Every pin of a jumper cord plugged into the power bar is gripped by one of these, 720,000 a year. Datum: pin axis, and the plate the contact stands on; z toward the plug; mm.

- Pin: 2 thick in y, 4 wide in x, entering from +z.
- The contact stands in a nylon lane 5.6 wide in y. The outlet's face is at z 28.1, and live metal stays 5 behind it.
- A ledge at z 10.55, over x -4.4 to -3.0, is there to stop the contact when the pin is pulled.
- A 5.2 x 1.2 slot through the 2 thick plate, centred at x 0, y 2.1, leads to the supply.
- Supply: a copper bar 0.8 thick, centred at z -11.4, with a 5.6 x 1.0 slot. It is soldered by hand and must stay put meanwhile.
- Current 15 A.
- Each pin should pull out with about 3.5 to 16 N.

One folded strip can be spring, stop and terminal. Brass C260, 0.8 thick, conducts, springs and solders; it is stamped in a progressive die and tinned.

Two leaves, 4.8 wide, face each other across the pin. They narrow to a nominal 1.25, about 1.3 after rounding, then flare to guide the pin in. The pin opens each by about 0.35. I estimate 12 N a leaf, so 4 to 7 N to pull out at a friction of 0.17 to 0.3; this needs a test. The leaves end at z 22.5, over 5 behind the outlet's face.

A spine 10.5 tall joins the leaves along one side and meets the ledge with 0.05 of play. Above it the leaves are free to bend.

One leaf runs on downward as a 15 long tab with chamfered corners. A notch 1.4 deep and 1.0 high lets the bar slide in sideways and stay there for soldering.

CAD program (CadQuery, mm):

```python
"""Contact."""

import cadquery as cq

LEAF_T, LEAF_BEND, LEAF_W, LEAF_Y = 0.8, 0.8, 4.8, 2.1
SPINE_X, SPINE_L, LEAF_L = -3.7, 10.5, 22.5
THROAT = 1.25  # nominal; about 1.3 after rounding, so the 2 mm pin spreads each leaf by about 0.35, at an estimated 12 N and 280 MPa
LEAF = [(LEAF_Y, 0), (LEAF_Y, SPINE_L + 1.5), ((THROAT + LEAF_T) / 2, LEAF_L - 1.8), (1.55, LEAF_L)]
TAB_L, TAB_TIP = 15, 1  # the tab keeps the soldering iron away from the nylon
NOTCH, NOTCH_AT = (1.4, 1), 11.5  # the bar goes over the tabs and slides into their notches before it is soldered


def side(line, d):
    """The corners of a line set off by d to its left, with square ends."""
    runs = [(cq.Vector(b) - cq.Vector(a)).normalized() for a, b in zip(line, line[1:])]
    normals = [cq.Vector(-run.y, run.x) for run in runs]
    points = []
    for p, m, n in zip(line, normals[:1] + normals, normals + normals[-1:]):
        corner = cq.Vector(p) + (m + n) * (d / (1 + m.dot(n)))
        points.append((corner.x, corner.y))
    return points


spine = (
    cq.Workplane("XY", origin=(SPINE_X - LEAF_T / 2, 0, 0))
    .box(LEAF_T / 2 - SPINE_X, 2 * LEAF_Y + LEAF_T, SPINE_L, centered=(False, True, False))
    .edges("|Z and <X")
    .fillet(LEAF_BEND + LEAF_T)
)
spine_inside = (
    cq.Workplane("XY", origin=(SPINE_X + LEAF_T / 2, 0, 0))
    .box(-SPINE_X - LEAF_T / 2, 2 * LEAF_Y - LEAF_T, SPINE_L, centered=(False, True, False))
    .edges("|Z and <X")
    .fillet(LEAF_BEND)
)
spine = spine.cut(spine_inside)

inner, outer = side(LEAF, LEAF_T / 2), side(LEAF, -LEAF_T / 2)
leaf = (
    cq.Workplane("YZ", origin=(-LEAF_W / 2, 0, 0))
    .polyline(inner + outer[::-1])
    .close()
    .extrude(LEAF_W)
)
for corner, radius in [
    (inner[1], LEAF_BEND),
    (outer[1], LEAF_BEND + LEAF_T),
    (inner[2], LEAF_BEND + LEAF_T),
    (outer[2], LEAF_BEND),
]:
    leaf = leaf.edges(cq.selectors.NearestToPointSelector((0, *corner))).fillet(radius)

tab = (
    cq.Workplane("XY", origin=(0, LEAF_Y, -TAB_L))
    .box(LEAF_W, LEAF_T, TAB_L, centered=(True, True, False))
    .edges("|Y and <Z")
    .chamfer(TAB_TIP)
)
notch = cq.Workplane("XY", origin=((LEAF_W - NOTCH[0]) / 2, LEAF_Y, -NOTCH_AT)).box(NOTCH[0], 2 * LEAF_T, NOTCH[1])
tab = tab.cut(notch)

contact = spine.union(leaf).union(leaf.mirror("XZ")).union(tab)

result = contact
```
